An upright tab on a robot's hood keeps a tote from sliding forward. The hood's skin is only 1.9 mm 5052 aluminium, and this part stiffens it from below. x runs forward from the tab's front face.
- The tab's foot lies on the skin, 72 wide, from x −26 to 0. Two M4 screws come up from below into it, at x −18, 22 to each side.
- When the robot brakes, a 50 kg tote pushes the tab forward with 75 N, 110 above the skin. Passers-by knock it too.
- Room below the skin: the hood's nose wall is at x 16 as far as 37 to each side of the centre line, then slants back by 1 in 3, to x 10 at 55 to each side. A loudspeaker lies 6 below the skin on the centre line.
- Dry, indoors. 40 a year.

The push makes 75 N × 0.11 m = 8.3 N m at the tab's foot. In a 72 mm strip of the bare skin that is 8,300 / 43 mm³ = 190 MPa, right at the alloy's yield, and the tab would stay bent after the first real knock.

So a plate of the same 5052 aluminium, 4.8 mm thick, is welded under the skin. Over its 110 mm width the stress falls to 20 MPa. It reaches 58 mm behind the tab's face and 7 ahead, well past the foot, and hands the moment to the skin as small forces at its edges. It stays 9 mm off the flat middle of the nose wall, 4 off the slanting wall at its front corners, and 1 above the loudspeaker.

It is laser-cut with 5 mm corners. The two 4.5 mm holes only pass the screws, whose threads are in the tab.

The model, in FreeCAD:

```python
"""Tab doubler."""

import FreeCAD as App
import Part
from FreeCAD import Vector

PLATE = 4.76
CLEAR = {3: 3.4, 4: 4.5, 5: 5.5, 6: 6.6, 8: 9}  # ISO 273
TAB_SCREWS = (-18, 22)
DOUBLER = ((-58, 7), 55)
SIDES = (-1, 1)


def make_tab_doubler():
    """It spreads a knock on the tab over the hood's top; x from the tab."""
    (x0, x1), y = DOUBLER
    doubler = Part.makeBox(x1 - x0, 2 * y, PLATE, Vector(x0, -y, 0))
    corners = [e for e in doubler.Edges if e.BoundBox.ZLength > PLATE / 2]
    doubler = doubler.makeFillet(5, corners)
    holes = [
        Part.makeCylinder(CLEAR[4] / 2, PLATE, Vector(TAB_SCREWS[0], s * TAB_SCREWS[1], 0))
        for s in SIDES
    ]
    return doubler.cut(holes)


result = make_tab_doubler()
Part.show(result)
```
